This shell closes the lower front of a 65 kg indoor robot, of which 1500 are built a year. Datum: the floor under the middle of the drive axle.
- It spans heights 32 to 181, inside a bumper 514 wide that reaches 250 ahead.
- A rear shell meets it at a seam that leans back 10 degrees, from 12 ahead at height 32 to 14 behind at height 181.
- Drive wheels, 170 x 38, at ±172 and front casters at ±137, 166 ahead, pass its underside. The casters sweep a radius of 47.
- M4 standoffs end 35 up: one 184 ahead, two 125 ahead and 204 to either side.
- A steel plate's front edge lies 204 ahead, 70 to 74 up, from 34 to 115 either side. It can take thrust.
- The bumper (55 to 98 up) slides back 8 and floats 4 sideways. At height 76.5 it has 6 mm shoulder screws with 10 mm heads at ±140, and 13 mm springs at ±110.
- Light barriers stand at ±168, their screws 22 apart. Level flags on the bumper, 14 wide and 1.8 thick, reach through the shell to break their beams.
- A scanner head, 36 across, stands 168 ahead, and looks out between heights 142.5 and 153.5.
- Cameras look 30 degrees outward and 40 up through points at ±107, 202 ahead, 117 up. Their faces, 64 x 20, stand 4 behind these points.
- A blocked robot pushes with 150 N.

So many things locate on this shell that only a moulding makes sense: 3 mm ABS, with the tool opening fore and aft, along a line that falls 0.75 degrees toward the front. The floor of the scanner's slot and the lower face of the bumper's groove therefore fall 1.5 degrees toward the front, to release. The groove's upper face and the shell's underside are level, and get their 0.75 degrees of draft from the tilt of that line.

The groove's back wall lies 223 mm ahead and ends the bumper's travel. The screws pass slots of 14.4 x 6.4 mm, which allow the 4 mm of float. Their heads rest between 30 degree ramps, which centre the bumper and turn a side knock into a backward move. The barriers screw to bosses in the same moulding, so they need no setting.

A 150 N push should not hang on three M4 screws. Eight ribs end 0.2 mm before the steel plate's edge and pass it on, about 19 N each.

The scanner stands in a notch 39 mm wide, in a low hump. Each camera gets a pocket square to its line of sight, with a recess for a flat window.

CAD program (build123d, mm):

```python
"""Cowl."""

import math
from functools import cache
from build123d import *

SIDES = (1, -1)
UP = (Align.CENTER, Align.CENTER, Align.MIN)
DOWN = (Align.CENTER, Align.CENTER, Align.MAX)
CLEAR = {3: 3.4, 4: 4.5, 5: 5.5, 6: 6.6, 8: 9}
SEAM = 0.3  # gap between neighbouring shells
DRAFT = 1
WALL = 3  # shells of the base
ROOT = WALL / 2
RIB_ROOT = 1
SHUT_OFF = 3  # draft of a face that runs on between core and cavity
FAR = 300  # beyond every shell
HALF = 241
NOSE = 221
CORNER = 85
LIP_Z, LIP_BLEND = 32, 6  # ground clearance, and the radius round the skirt's foot
BAND_Z = 181
BAND_TOP = 191
LEAN = 10  # of the seam with the rear shell, backward
SPLIT = Plane(Pos(0, 16, BAND_TOP) * Rot(-90 - LEAN, 0, 0))  # seam between the front and the rear shells
SHELL_FLANK, SHELL_WAIST = 2000, 45  # the sides keep some draft at that seam
COWL_ROWS = [(LIP_Z, 228, 233, CORNER), (53, 240, 241, CORNER), (145, HALF, 225, CORNER), (BAND_Z, HALF, 225, CORNER)]
SHELF_Z, SHELF_Y, SHELF_SLOPE = 130, -200, 1.5  # floor of the lidar slot
NECK_HALF, NECK_NOSE, NECK_CORNER, NECK_BOW = 247, 153, 70, 800
HUMP_Z, HUMP_HALF, HUMP_FLARE, HUMP_BLEND = 141, 53, 0.7, 2
POCKET_Z, POCKET_OUT, POCKET_R = 104, 160, 12
LIP_HALF = 201
LIP_TONGUE = 34
LIP_NOSE = (219, 54)
LIP_SCREWS = [(204, 125), (0, 184), (-204, 125)]
BUTTRESS_X, BUTTRESS_PLAY = (44, 66, 88, 110), 0.2  # ribs that pass a knock on to the bottom plate
SPRUE_Z, SPRUE_HOLE = 62, 6  # behind the bumper
CAMERA_AT, CAMERA_YAW, CAMERA_TILT = (107, -202, 117), 30, 40
WINDOW_L, WINDOW_W, WINDOW_R, WINDOW_T = 64, 18, 6, 1.5
LIDAR_Y, LIDAR_D, LIDAR_TOP = -168, 36, 156
BUMPER_Z0 = 55
BUMPER_Z1 = 98
BUMPER_Z = (BUMPER_Z0 + BUMPER_Z1) / 2
BUMPER_END = -82
BUMPER_TRAVEL, BUMPER_FLOAT = 8, 4  # backward, and to either side
GROOVE_HALF, GROOVE_NOSE, GROOVE_CORNER = 230, 223, 77  # floor of the cowl's groove, in which the bumper's rims slide
GUIDE_X = 140
GUIDE_SEAT = -209
GUIDE_D = 6
GUIDE_HEAD = (10, 4.5)
GUIDE_PLAY, GUIDE_RAMP = 0.4, 30  # the shoulder screws' heads lie in V-seats, which centre the bumper and turn a side knock backward
RETURN_X, RETURN_SEAT, RETURN_SPIGOT = 110, -220, 5  # bumper springs
RETURN_D = 13
RETURN_WIRE = 0.8
FLAG_X = 168
FLAG_W = 14
BARRIER_Y = -195
BARRIER_PITCH = 22
BARRIER_GAP = 5
BASE_T = 4
STEP_Z = 70
CHASSIS_NOSE = 204


def plan(half, nose, corner, z=0, inset=0, tail=None, waist=0, bow=1400, flank=1200):
    """A rounded outline at height z with crowned ends (radius bow) and sides (radius flank), widest at y = waist."""
    side = Vector(half - flank, waist)

    def quarter(end, way):
        hub = Vector(0, end - way * bow)
        gap, a, b = (side - hub).length, bow - corner, flank - corner
        along, u = (a * a - b * b + gap * gap) / (2 * gap), (side - hub).normalized()
        centre = hub + u * along + Vector(u.Y, -u.X) * (way * math.sqrt(a * a - along * along))
        rays = (centre - hub).normalized(), (centre - side).normalized()
        return [Vector(0, end - way * inset), *(centre + ray * (corner - inset) for ray in (rays[0], (rays[0] + rays[1]).normalized(), rays[1]))]

    right = [*quarter(-nose, -1), Vector(half - inset, waist), *quarter(tail or nose + 2 * waist, 1)[::-1]]
    ring = [(p.X, p.Y, z) for p in right[1:]] + [(-p.X, p.Y, z) for p in right[-2::-1]]
    return Face(Wire([Edge.make_three_point_arc(ring[k], ring[k + 1], ring[(k + 2) % 16]) for k in range(0, 16, 2)]))


def rounded(points, radii):
    """A polygon whose corners have the given radii (0: sharp)."""
    with BuildSketch() as shape:
        with BuildLine():
            Polyline(*points, close=True)
        make_face()
        for point, radius in zip(points, radii):
            if radius:
                fillet(shape.vertices().sort_by_distance((*point, 0))[0], radius)
    return shape.sketch.face()


def both(points):
    """An outline from its half at +x."""
    return points + [(-x, y) for x, y in points[::-1]]


def panel(length, width, radius):
    with BuildSketch() as shape:
        RectangleRounded(length, width, radius)
    return shape.sketch.face()


def cone(at, way, d, length, draft=DRAFT):
    """A boss or core pin, d across at its end; it widens along way."""
    return Solid.make_cone(d / 2, d / 2 + length * math.tan(math.radians(draft)), length, Plane(at, z_dir=way))


def beyond(plane, gap=0):
    """All that lies on the +z side of a plane."""
    return Solid.make_box(8 * FAR, 8 * FAR, 4 * FAR).moved(plane.location * Pos(-4 * FAR, -4 * FAR, gap))


def edges_near(body, *places):
    """The edges whose middles lie nearest to the places, on both sides of x = 0."""
    middles = [(edge.position_at(0.5), edge) for edge in body.edges()]
    return list(dict.fromkeys(min(middles, key=lambda row: (row[0] - Vector(s * x, y, z)).length)[1] for x, y, z in places for s in SIDES))


def roots(body):
    """The rings in which the bosses last added meet their wall."""
    return body.edges(Select.NEW).filter_by(lambda edge: edge.is_closed)


def moulded(skin, room):
    """A moulding: the outer body less the room that the core forms."""
    with BuildPart() as shell:
        add(skin)
        add(room, mode=Mode.SUBTRACT)
    return shell.part


def tub(rows, wall):
    """The lower body through rows of height, half width, nose and corner radius; with wall, the room in it."""
    rows = [(rows[0][0] + wall, rows[0][1] + wall / 2, rows[0][2] + wall / 3, rows[0][3]), *rows[1:-1], (rows[-1][0] + wall, *rows[-1][1:])]
    with BuildPart() as body:
        loft([plan(half, nose, corner, z, wall * (1.1 if k == 0 else 1), waist=SHELL_WAIST, flank=SHELL_FLANK) for k, (z, half, nose, corner) in enumerate(rows)], ruled=True)
        fillet(body.faces().sort_by(Axis.Z)[0].edges(), LIP_BLEND - wall)
    return body.part


def lip_opening(nose, corner):
    """The opening in the underside, for wheels and casters; a tongue is left in the middle for a screw."""
    tongue, slope = -LIP_SCREWS[1][1] + 12, math.tan(math.radians(SHUT_OFF))
    right = [(LIP_TONGUE - 6, tongue), (LIP_TONGUE + 8, -nose), *((LIP_HALF + y * slope, y) for y in (-nose, FAR / 3))]
    return rounded(right + [(-x, y) for x, y in right[::-1]], [4, 4, corner, 0, 0, corner, 4, 4])


def camera_plane(side):
    """The face of a camera pocket; its z is the camera's line of sight."""
    return Plane(Pos(side * CAMERA_AT[0], *CAMERA_AT[1:]) * Rot(0, 0, side * CAMERA_YAW) * Rot(90 - CAMERA_TILT, 0, 0))


def window_plane(side):
    """The floor of a window's recess."""
    return camera_plane(side).offset(-WINDOW_T)


def lidar_slot(wall):
    """What is cut from the cowl: the slot round the neck, and a pocket for each camera beside the hump."""
    slope = math.tan(math.radians(SHELF_SLOPE))
    stations = [(Plane.XZ.offset(-y), (y - SHELF_Y) * slope) for y in (-FAR + 40, -40)]
    hump_x = lambda z, grow: HUMP_HALF + (HUMP_Z - z) * HUMP_FLARE + grow * 0.6 - wall * 1.2
    with BuildPart() as pockets:
        for s in SIDES:
            with BuildPart(mode=Mode.PRIVATE) as pocket:
                sections = []
                for plane, rise in stations:
                    floor, top = POCKET_Z - wall + rise, HUMP_Z + 20
                    out = POCKET_OUT + wall * 1.2 - rise * 1.5
                    points = [(hump_x(floor, rise + 1), floor), (out, floor), (out + (top - floor) * 0.55, top), (hump_x(top, rise + 1), top)]
                    sections.append(plane * rounded([(s * x, z) for x, z in points], [POCKET_R + wall] * 2 + [0, 0]))
                loft(sections, ruled=True)
                add(beyond(camera_plane(s), -wall), mode=Mode.INTERSECT)
            add(pocket.part)
    with BuildPart() as slot:
        sections = []
        for plane, rise in stations:
            floor, top = SHELF_Z - wall + rise, HUMP_Z - wall + rise
            right = [(hump_x(top, rise * 1.2), top), (hump_x(floor, rise * 1.2), floor), (FAR, floor), (FAR, FAR)]
            sections.append(plane * rounded(right + [(-x, z) for x, z in right[::-1]], [7 - wall, 0, 0, 0, 0, 0, 0, 7 - wall]))
        loft(sections, ruled=True)
        add(pockets.part)
        loft([plan(NECK_HALF, NECK_NOSE, NECK_CORNER, z, wall, bow=NECK_BOW, flank=SHELL_FLANK) for z in (POCKET_Z, FAR + 10)], ruled=True, mode=Mode.SUBTRACT)
        if not wall:
            fillet(edges_near(slot, (0, -NECK_NOSE, HUMP_Z), (NECK_HALF / 2, -NECK_NOSE, SHELF_Z)), ROOT)  # the neck's foot
    return slot.part


def groove_floor(half, nose, inset=0):
    return plan(half, nose, GROOVE_CORNER, 0, inset, waist=SHELL_WAIST, flank=SHELL_FLANK)


def bumper_groove(wall):
    """What is cut from the cowl behind the bumper; its lower face falls toward the front."""
    end, low, high = BUMPER_END + BUMPER_TRAVEL + 1 + wall, BUMPER_Z0 - wall, BUMPER_Z1 + wall
    fall = (FAR + end) * math.tan(math.radians(SHELF_SLOPE))
    with BuildPart() as groove:
        with BuildSketch(Plane.YZ):
            Polygon((end, low), (end, high), (-FAR, high), (-FAR, low - fall), align=None)
        extrude(amount=FAR, both=True)
        extrude(groove_floor(GROOVE_HALF, GROOVE_NOSE, wall), amount=FAR, dir=(0, 0, 1), mode=Mode.SUBTRACT)
        if not wall:
            fillet(edges_near(groove, (GROOVE_HALF, end, BUMPER_Z)), 2)
        if not wall:
            fillet(edges_near(groove, (0, -GROOVE_NOSE, low), (0, -GROOVE_NOSE, high)), ROOT)
    return groove.part


def facing(x, y, way, z=BUMPER_Z):
    """An upright plane that looks along y."""
    return Plane((x, y, z), x_dir=(1, 0, 0), z_dir=(0, way, 0))


def blade(plane, size, length, draft=DRAFT):
    """A rib or a core of that width, height and corner radius at the plane; it widens along the plane's z."""
    grow = 2 * length * math.tan(math.radians(draft))
    with BuildPart() as body:
        loft([plane * panel(*size), plane.offset(length) * panel(size[0] + grow, size[1] + grow, size[2])], ruled=True)
    return body.part


def spring_seat(x, y, way):
    """A flat pad with a spigot for one end of a bumper spring."""
    bore = RETURN_D / 2 - RETURN_WIRE - 0.3
    with BuildPart() as seat:
        with Locations(facing(x, y, way)):
            Cylinder(RETURN_D / 2 + 0.5, 3, align=DOWN)
            Cone(bore, bore - 0.2, RETURN_SPIGOT, align=UP)
            Cone(bore - 1.7, bore - 1.5, RETURN_SPIGOT, align=UP, mode=Mode.SUBTRACT)
    return seat.part


GUIDE_SLOT = (GUIDE_D + 2 * BUMPER_FLOAT + GUIDE_PLAY, GUIDE_D + GUIDE_PLAY, GUIDE_D / 2)


def guide_seat(x):
    """The boss round a guide bolt's slot, with a ramp at each side of the head."""
    flat, reach = GUIDE_HEAD[0] / 2 - 1, GUIDE_SLOT[0]
    rise = (reach - flat) * math.tan(math.radians(GUIDE_RAMP))
    with BuildPart() as seat:
        add(blade(facing(x, GUIDE_SEAT + 3, -1), (GUIDE_SLOT[0] + 4, GUIDE_SLOT[1] + 4.4, 4), 9))
        with BuildSketch(Plane.XY.offset(BUMPER_Z)):
            with Locations((x, GUIDE_SEAT)):
                Polygon(*both([(flat, 0), (reach, rise)]), align=None)
        extrude(amount=reach, both=True, mode=Mode.SUBTRACT)
    return seat.part


def lidar_notch():
    """Through the hump and into the neck."""
    half = LIDAR_D / 2 + 1.5
    outline = rounded([(-half, LIDAR_Y - half), (half, LIDAR_Y - half), (half + 1.5, -NECK_NOSE + 20), (-half - 1.5, -NECK_NOSE + 20)], [half - 2] * 2 + [0, 0])
    with BuildPart() as notch:
        extrude(Plane.XY.offset(SHELF_Z) * outline, amount=LIDAR_TOP + 2 - SHELF_Z, dir=(0, 0, 1))
    return notch.part


BARRIER_SEATS = [(s * FLAG_X, BUMPER_Z + k * BARRIER_PITCH / 2) for s in SIDES for k in SIDES]


@cache
def cowl_skin():
    with BuildPart() as skin:
        add(tub(COWL_ROWS, 0))
        add([lidar_slot(0), bumper_groove(0)], mode=Mode.SUBTRACT)
        fillet(skin.edges().sort_by_distance((0, -FAR, HUMP_Z + 30))[0], HUMP_BLEND)
        add(beyond(SPLIT, -SEAM / 2), mode=Mode.SUBTRACT)
        for s in SIDES:
            add(spring_seat(s * RETURN_X, RETURN_SEAT, -1))
            extrude(window_plane(s) * panel(WINDOW_L + 2.6, WINDOW_W + 2.9, WINDOW_R + 1), amount=4, dir=(0, -1, 0), mode=Mode.SUBTRACT)
    return skin.part


@cache
def cowl_room():
    with BuildPart() as room:
        add(tub(COWL_ROWS, WALL))
        add([lidar_slot(WALL), bumper_groove(WALL)], mode=Mode.SUBTRACT)
        nose, wing, shelf = (0, -COWL_ROWS[1][2]), (HALF - CORNER / 3, CORNER / 3 - NOSE), SHELF_Z - WALL
        fillet(edges_near(room, (*nose, BUMPER_Z0 - WALL), (*nose, BUMPER_Z1 + WALL), (*wing, BUMPER_Z1 + WALL), (*nose, HUMP_Z - WALL), (*wing, shelf),
                          (*CAMERA_AT[:2], shelf), (POCKET_OUT + POCKET_R, LIDAR_Y, shelf)), ROOT)
        fillet(edges_near(room, (CAMERA_AT[0] + WINDOW_L / 3, WALL - GROOVE_NOSE, POCKET_Z - WALL)), ROOT)
        extrude(Plane.XY.offset(LIP_Z - 1) * lip_opening(*LIP_NOSE), amount=WALL + 2, dir=(0, 0, 1))
        add(lidar_notch())
        for x, z in BARRIER_SEATS:
            add(cone((x, BARRIER_Y, z), (0, -1, 0), 6, 16, 1.5), mode=Mode.SUBTRACT)
            fillet(roots(room), RIB_ROOT)
            with Locations(facing(x, BARRIER_Y, -1, z)):
                Cone(1.25, 0.95, 12, align=UP)
        for s in SIDES:
            for x in BUTTRESS_X:
                ends = [facing(s * x, -CHASSIS_NOSE - BUTTRESS_PLAY - y, -1, STEP_Z + BASE_T / 2) for y in (0, 20)]
                loft([end * panel(*size, 0.5) for end, size in zip(ends, ((2, 16), (2.5, 40)))], ruled=True, mode=Mode.SUBTRACT)
            add(guide_seat(s * GUIDE_X), mode=Mode.SUBTRACT)
            add(blade(facing(s * GUIDE_X, GUIDE_SEAT - 9, 1), GUIDE_SLOT, 14, 1.3))
            add(blade(facing(s * FLAG_X, BARRIER_Y - 22, 1), (FLAG_W + 2 * BUMPER_FLOAT + 2, BARRIER_GAP, 1), 16, 1.3))
            extrude(window_plane(s) * panel(WINDOW_L - 6, WINDOW_W - 6, WINDOW_R - 3), amount=5, dir=(0, 1, 0), both=True)
        fillet(edges_near(room, *((x + k, 2 * WALL - GROOVE_NOSE, STEP_Z + BASE_T / 2) for x in BUTTRESS_X for k in SIDES)), RIB_ROOT)
    return room.part


with BuildPart() as cowl:
    add(moulded(cowl_skin(), cowl_room()))
    with Locations(*[(x, -y, LIP_Z + WALL) for x, y in LIP_SCREWS]):
        Hole(CLEAR[4] / 2, WALL)
    with Locations(facing(0, -GROOVE_NOSE, -1, SPRUE_Z)):
        Hole(SPRUE_HOLE / 2, 2 * WALL)

result = cowl.part
```
